- Covers the open end of a wheel hub on a site vehicle against mud and stones.
- It is also the last guard for the axle bolt: if that works loose, it must not unscrew.
- Datum: the hub's outer face, 81.8 across.
- Recess in the hub: 56 across. The head of the M12 axle bolt ends 21.5 below the face; the bolt has 22 mm of thread engaged.
- Twelve M5 threads on a 69 circle, the first at 15 degrees.
- The tyre's side wall stands 52 beyond the face, and nothing may reach past it.
- 96 a year.

A flat disc would keep mud out but let the bolt wind itself back by 21.5 mm, nearly all of its thread. So the cap is a cup that reaches 19 into the recess. Its floor stands 2.5 above the bolt's head, and a loose bolt stops there with most of its thread still engaged.

The cup is 55.8 outside, which centres the cap in the 56 mm recess, and 51 inside. That leaves walls of 2.4 and a floor of 3, instead of a heavy plug. The flange, 81 across and 4 thick, covers the hub's face and takes the twelve screws in 5.5 holes. With the screws' heads it stands 9 proud, far inside the tyre's side wall.

It is turned from a slug of 6061-T6 in two chuckings, drilled on the mill and powder coated, with the cup's outside masked: a coat of 0.06 to 0.1 a side would take 0.12 to 0.2 of its 0.2 mm of play in the recess. The cup's mouth and its leading edge have 1 mm chamfers.

The part in CadQuery (millimetres):

```python
"""Hub cap."""

import cadquery as cq

ADAPTER_RECESS_D = 56
CAP_D, CAP_T, CAP_BORE, CAP_DEEP, CAP_FLOOR, CAP_CIRCLE, CAP_SCREWS = 81, 4, 51, 20, 3, 69, 12
CLEAR = {3: 3.4, 4: 4.5, 5: 5.5, 6: 6.6, 8: 9, 10: 11, 12: 13}
EDGE = 0.5  # chamfer on the flange's outer rim

CAP_CUP_D, CAP_BOTTOM = ADAPTER_RECESS_D - 0.2, CAP_T - CAP_DEEP - CAP_FLOOR

flange = cq.Workplane("XY").circle(CAP_D / 2).extrude(CAP_T).faces(">Z").edges().chamfer(EDGE)
cup = cq.Workplane("XY").circle(CAP_CUP_D / 2).extrude(CAP_BOTTOM).faces("<Z").edges().chamfer(1)

cap = (
    flange.union(cup)
    .faces(">Z").workplane(origin=(0, 0, CAP_T))
    .hole(CAP_BORE, CAP_DEEP)
    .faces(">Z").edges(cq.selectors.RadiusNthSelector(0)).chamfer(1)
    .faces(">Z").workplane(origin=(0, 0, CAP_T))
    .polarArray(CAP_CIRCLE / 2, 15, 360, CAP_SCREWS)
    .hole(CLEAR[5])
)

result = cap
```
